The sweeping roller of a robot vacuum needs a straight core, which carries its rubber vanes and its two ends.

- The end plugs are 15.96 mm across, go 9 mm deep and are bonded in. Their flanges stand 194 mm apart.
- Natural rubber is moulded and cured onto the core, at around 150 °C. The rubber's surface between the vanes is about 22 mm across, and at least 1.5 mm of rubber must cover the core.
- The roller turns at 1,150 rpm. Its peak torque of 0.16 N m acts at vane tips 20 mm from the axis.
- It should run true, since the vanes only just touch the floor.
- It meets damp dust.
- One goes into each of 300,000 robots a year.

The heat of curing rules out the usual cheap plastics, and damp dust would rust plain steel. I choose drawn aluminium 6063-T6 tube, sawn to 194 mm and deburred, so that the plugs go in. Cured rubber does not hold on bare aluminium, so the outside is cleaned and coated with a bonding agent before moulding.

The plugs set the bore at 16 mm. That leaves them only 0.04 mm of play, less than ordinary extruded tube varies, so the drawn tube is ordered with a bore of 16.00 to 16.08 mm. A 1 mm wall makes the outside 18 mm, which leaves nearly 2 mm for the rubber.

In use that wall is ample. The peak torque gives 0.16 / 0.02 = 8 N at the vanes. Taken at mid-length, over 220 mm between supports, it causes 8 x 220 / 4 = 440 N mm. With a section modulus of 215 mm³ that is 2 MPa, and the tube bends by about 0.01 mm. The mould loads it far harder: the rubber can press on it with 20 MPa, which makes 20 x 9 / 1 = 180 MPa round the wall, and at 150 °C 6063-T6 yields at some 140 MPa. So a steel mandrel must fill the bore during moulding. The bond of rubber and plugs carries the torque, so the tube needs no holes or flats.

The model, in CadQuery:

```python
"""Roller tube."""

import cadquery as cq

ROLLER_L = 200

TUBE_D, TUBE_WALL, TUBE_L = 18, 1, ROLLER_L - 6

result = (
    cq.Workplane("XY", origin=(0, 0, -TUBE_L / 2))
    .circle(TUBE_D / 2)
    .circle(TUBE_D / 2 - TUBE_WALL)
    .extrude(TUBE_L)
)
```
